Sheets like this one form the 50 mm stator core of a four-pole servo motor with six coils.
- Rotor: 19.4 mm over its sleeve, up to 10,000 rpm, so 333 Hz in the iron.
- Coils: 65 turns of 0.28 wire, wound by needle round each tooth, over slot liners 0.2 thick whose lips reach into the slot's mouth and leave 1.3 between them. A tooth carries about 0.4 mWb.
- Housing: aluminium bore of 36.00, with a wall about 1.5 thick in places. Four tie bolt channels of 2.8 run in the wall and leave only 0.9 outside them. They open into the bore through slits 1.8 wide, one at 31 degrees from a tooth's middle. It is heated to 150 °C for assembly and runs at up to 110.
- The core must not turn under 1.4 N m, must be earthed to the housing and must pass its heat to it.
- End insulators: two pegs of 1.3, at radius 16.3 behind opposite teeth.
- Nearly 2.9 million a year.

At 333 Hz thin sheet pays, so it is 0.35 mm M270-35A from a progressive die; 143 make 50.05 mm of bare steel. Bonding varnish on both faces insulates the sheets and joins them; it adds to the length, so the core is built to 50 mm and not to a count. The bore is 20 mm, which leaves 0.3 mm of air. Teeth 6 mm wide carry 0.4 mWb at about 1.35 T. The yoke is close to 3 mm at its thinnest, for half that flux. A 3 mm slot mouth lets the needle in, if it is thin enough for the 1.3 mm between the liners' lips.

A full shrink fit would strain the slit, thin-walled housing all round. Only four lands, 2 mm wide, are oversize, at 36.06 mm, and the wall can spring between them. They also earth the core. Elsewhere the sheet is 35.84 mm, leaving 0.08 mm for an adhesive that carries heat. At 110 °C about 0.024 mm of the grip remains, so a key 1.5 mm wide also stands 0.3 mm into one slit.

Two 1.55 mm holes take the pegs.

CAD program (FreeCAD, mm):

```python
"""Stator lamination. The housing is shrunk on four lands only, as a full shrink fit would yield it at its channels. Its wall springs between them,
at 140 MPa, and holds 9 N m cold and 3 at 110 C; the lands earth the stack, and the glue between them carries the heat."""

import FreeCAD as App
import Part
from FreeCAD import Vector
from math import atan2, cos, degrees, radians, sin, tan

EDGE = 0.2
TIE_X, TIE_Y = 10.2, 16.9
STATOR_D, STATOR_BORE, TEETH = 36, 20, 6
SHEET_T = 0.35
LAND_OVER, LAND_W, STATOR_BOND = 0.06, 2, 0.08  # four lands are so much larger than the housing's bore; the glue line between them
STATOR_KEY_W, STATOR_KEY_H, STATOR_KEY_ANGLE = 1.5, 0.3, degrees(atan2(TIE_X, TIE_Y))  # it runs in the slit of one tie bolt channel
TOOTH_W, SHOE_BACK, SLOT_FLOOR, SLOT_MOUTH, SLOT_CORNER_R = 6, 10.3, 14.2, 3, 0.4
SLOT_ANGLE = 180 / TEETH
PEG_HOLE_D = 1.55
PEG_CIRCLE_R = 16.3
LINER_LIP = 5.2

ORIGIN, AXIS_Z = Vector(0, 0, 0), Vector(0, 0, 1)


def lean(height, angle):
    return height * tan(radians(angle))


def slot_wall(inset=0, lip=LINER_LIP):
    """Corners of a slot that lies along X: behind one shoe, along the tooth, across the floor, and back."""
    flank, shoe = TOOTH_W / 2 + inset, SHOE_BACK + inset
    root = (SLOT_FLOOR - inset - flank * sin(radians(SLOT_ANGLE))) / cos(radians(SLOT_ANGLE))
    turn = App.Rotation(AXIS_Z, -SLOT_ANGLE)
    half = [turn.multVec(Vector(x, y, 0)) for x, y in ((shoe, lip), (shoe, flank), (root, flank))]
    return half + [Vector(p.x, -p.y, 0) for p in reversed(half)]


def slot_corners():
    """A whole slot with its mouth, which runs out into the bore."""
    wall = slot_wall(lip=lean(SHOE_BACK, SLOT_ANGLE) - SLOT_MOUTH / 2 / cos(radians(SLOT_ANGLE)))
    inside = STATOR_BORE / 2 - 1
    return [Vector(inside, -SLOT_MOUTH / 2, 0), *wall, Vector(inside, SLOT_MOUTH / 2, 0)]


def slotted_disc(outside, bore):
    corners = slot_corners()
    slot = Part.Face(Part.makePolygon(corners + corners[:1])).extrude(Vector(0, 0, SHEET_T))
    upright = [e for e in slot.Edges if e.BoundBox.ZLength > SHEET_T / 2]
    slot = slot.makeFillet(SLOT_CORNER_R, [e for e in upright if abs(e.CenterOfMass.y) > SLOT_MOUTH / 2 + EDGE])
    disc = Part.makeCylinder(outside / 2, SHEET_T).cut(Part.makeCylinder(bore / 2, SHEET_T))
    for i in range(TEETH):
        disc = disc.cut(slot.rotated(ORIGIN, AXIS_Z, i * 360 / TEETH))
    return disc.rotated(ORIGIN, AXIS_Z, SLOT_ANGLE)


def rim_block(depth, width, angle):
    """A block centred on the stator's rim."""
    block = Part.makeBox(depth, width, SHEET_T, Vector(STATOR_D / 2 - depth / 2, -width / 2, 0))
    return block.rotated(ORIGIN, AXIS_Z, angle)


land_circle = Part.makeCylinder((STATOR_D + LAND_OVER) / 2, SHEET_T)
lands = [rim_block(LAND_W, LAND_W, angle).common(land_circle) for angle in (45, 135, 225, 315)]
key = rim_block(2 * STATOR_KEY_H, STATOR_KEY_W, STATOR_KEY_ANGLE)

sheet = slotted_disc(STATOR_D - 2 * STATOR_BOND, STATOR_BORE)
sheet = sheet.multiFuse(lands + [key]).removeSplitter()
for x in (PEG_CIRCLE_R, -PEG_CIRCLE_R):
    sheet = sheet.cut(Part.makeCylinder(PEG_HOLE_D / 2, SHEET_T, Vector(x, 0, 0)))

result = sheet
Part.show(result)
```
